Please hold an M12 proximity switch beside a robot's lifting column, 300 a year.

The mount is the side edge of a 30 mm thick aluminium plate. Datum (mm): the plate's back face is x 0, its side edge y 0, and the switch's height z 0. The switch's axis lies along y at x 227. Its sensing end must sit at y −24, set on assembly to a few tenths; it is 75 long, weighs 45 g and has two nuts. The target passes 3 from it, and the switch reads to 4.

Some things move close by: a damper and a block pass from x 251 outward, and a bracket can rise to z −27 under x 227. The plate accelerates at 5 m/s² along y and 6 along x. Air with oil mist, no other load.

The switch has to stand 197 mm in front of the plate, in one plane with its side edge. A flat strip does that without a bend: S235, 4 mm thick, laser-cut and powder-coated.

It is 245 mm long and 44 mm wide. The end lies 18 mm past the switch's axis and clears the passing damper by 6 mm. The lower edge at z −22 clears the rising bracket by 5 mm.

Two M6 screws, 24 mm apart, sit in the middle of the plate's 30 mm edge and keep the strip from turning. The switch stands in a plain 12.5 mm hole between its two nuts, which set the gap.

The weak direction is across the 4 mm. At 5 m/s² the strip and switch bend about 0.05 mm, against 1 mm between the 3 mm gap and the switch's range.

The model, in build123d:

```python
"""Switch holder."""

import math
from dataclasses import dataclass, field, replace
from itertools import product as every
from build123d import *

EX = Vector(1, 0, 0)
EY = Vector(0, 1, 0)


@dataclass(frozen=True)
class Guide:
    size: int
    rail_w: float
    rail_h: float
    pitch: int
    rail_screw: tuple  # diameter, length, grip
    rail_hole: float  # as the rails are sold
    height: float
    block_w: float
    block_l: float
    body_l: float
    holes: tuple
    block_screw: int
    thread: float
    under: float


GUIDE_20 = Guide(20, 20, 17.5, 60, (5, 16, 8), 6, 30, 44, 77, 50, (32, 36), 5, 9, 4.6)
ARM_Y = 3745
SWITCH_D = 12
SWITCH_L = 75
SWITCH_GAP = 3
HEAD_W = 210
HEAD_T = 30
Y_SEAT_DEPTH = 1
UP_SWITCH = (468, 520)
HOLDER_W = 44
HOLDER_T = 4
FLAG_T = 3
STAGE_X = 300
SLIDE_W = 150
HEAD_FACE = STAGE_X - GUIDE_20.height + Y_SEAT_DEPTH
HEAD_X = HEAD_FACE - HEAD_T
PITCH = {3: 0.5, 4: 0.7, 5: 0.8, 6: 1, 8: 1.25, 10: 1.5, 12: 1.75, 16: 2}
CLEARANCE = {3: 3.4, 4: 4.5, 5: 5.5, 6: 6.6, 8: 9, 10: 11, 12: 13.5}
COUNTERBORE = {4: 8, 5: 10, 6: 11, 8: 14, 10: 18, 12: 20}
CLINCH = {4: (5.4, 7.9, 2), 5: (6.4, 8.7, 2), 6: (8.7, 11, 4)}  # shank, body, height
CAP, BUTTON, HEX = "ISO4762", "ISO7380", "ISO4017"
SCREW_KINDS = {CAP: "Cap screw", BUTTON: "Button screw", HEX: "Hexagon bolt"}
HERE = Location()


def about(middle, half):
    return middle - half, middle + half


def facing(way, xs, ys, zs):
    """A place at each combination of the coordinates, with its z along way."""
    return [Plane(p, z_dir=way).location for p in every(*(v if isinstance(v, (tuple, list, range)) else [v] for v in (xs, ys, zs)))]


def within(frame, places):
    return [frame.inverse() * p for p in places]


def point(place):
    return [round(v, 3) for v in place.position]


def rod(d, start, end, places=(HERE,), mode=Mode.ADD):
    with Locations(*[p * Pos(0, 0, (start + end) / 2) for p in places]):
        Cylinder(d / 2, abs(end - start), mode=mode)


def hole(d, start, end, places=(HERE,)):
    rod(d, start, end, places, Mode.SUBTRACT)


def outline(*corners):
    """A polygon through (u, v) or (u, v, corner radius)."""
    with BuildSketch() as sketch:
        Polygon(*[c[:2] for c in corners], align=None)
        for u, v, r in (c for c in corners if len(c) > 2):
            fillet(sketch.vertices().sort_by_distance((u, v, 0))[0], r)
    return sketch.sketch


def rounded(us, vs, r):
    return outline((us[0], vs[0], r), (us[1], vs[0], r), (us[1], vs[1], r), (us[0], vs[1], r))


def prism(sketch, plane, start, end, mode=Mode.ADD):
    """The sketch on that plane, extruded from start to end along its normal."""
    extrude(plane.offset(start) * sketch, end - start, dir=plane.z_dir, mode=mode)


@dataclass
class Bolts:
    """Screws of one size. Each place lies on the face of the tapped piece, with z toward the head."""

    d: int
    length: int
    grip: float
    at: list
    standard: str = CAP
    copies: list = field(default_factory=list)

    @property
    def name(self):
        return f"{SCREW_KINDS[self.standard]} M{self.d}x{self.length}"

    def on(self, *frames):
        return replace(self, at=[f * p for f in frames for p in self.at])

    def clear(self, frame=HERE, thick=None, start=0, play=0):
        """Clearance holes, counterbored where the piece is thicker than the grip."""
        places, thick = within(frame, self.at), thick or self.grip
        hole(CLEARANCE[self.d] + play, start, thick, places)
        if thick > self.grip:
            hole(COUNTERBORE[self.d], self.grip, thick, places)

    def tap(self, frame=HERE, through=None, start=0):
        """Tapped holes: through a wall, or blind with room for the tap."""
        places, pitch = within(frame, self.at), PITCH[self.d]
        depth = through or math.ceil(self.length - self.grip + 1.5 * pitch)
        hole(self.d, -start, -start - depth, places)
        if not through:
            hole(round(self.d - pitch, 1), -depth, -depth - math.ceil(2 * pitch), places)

    def clinch(self, frame, thick):
        """Holes for clinch nuts, in sheet that is too thin to tap."""
        hole(CLINCH[self.d][0], -thick, 0, within(frame, self.at))

    def threads(self, depth, frame=HERE):
        return [thread(self.d, p, -depth) for p in within(frame, self.at)]


def thread(d, place, length, male=False, pitch=None):
    return {"male": male, "d": d, "pitch": pitch or PITCH[d], "from": point(place), "to": point(place * Pos(0, 0, length))}


HOLDER = Pos(HEAD_X, ARM_Y + HEAD_W / 2, UP_SWITCH[1])
HOLDER_BOLTS = Bolts(6, 16, HOLDER_T, facing(EY, HEAD_T / 2, 0, about(0, 12)), BUTTON).on(HOLDER)
Y_SWITCH = facing(EY, UP_SWITCH[0], ARM_Y + SLIDE_W / 2 + FLAG_T + SWITCH_GAP, UP_SWITCH[1])[0]
ACROSS_Y = Plane((0, 0, 0), x_dir=EX, z_dir=-EY)  # sketches in x and z; the normal points to -y

with BuildPart() as holder:
    prism(rounded((0, UP_SWITCH[0] - HEAD_X + 18), about(0, HOLDER_W / 2), 5), ACROSS_Y, -HOLDER_T, 0)
    HOLDER_BOLTS.clear(HOLDER)
    hole(SWITCH_D + 0.5, 0, SWITCH_L, within(HOLDER, [Y_SWITCH]))

result = holder.part
```
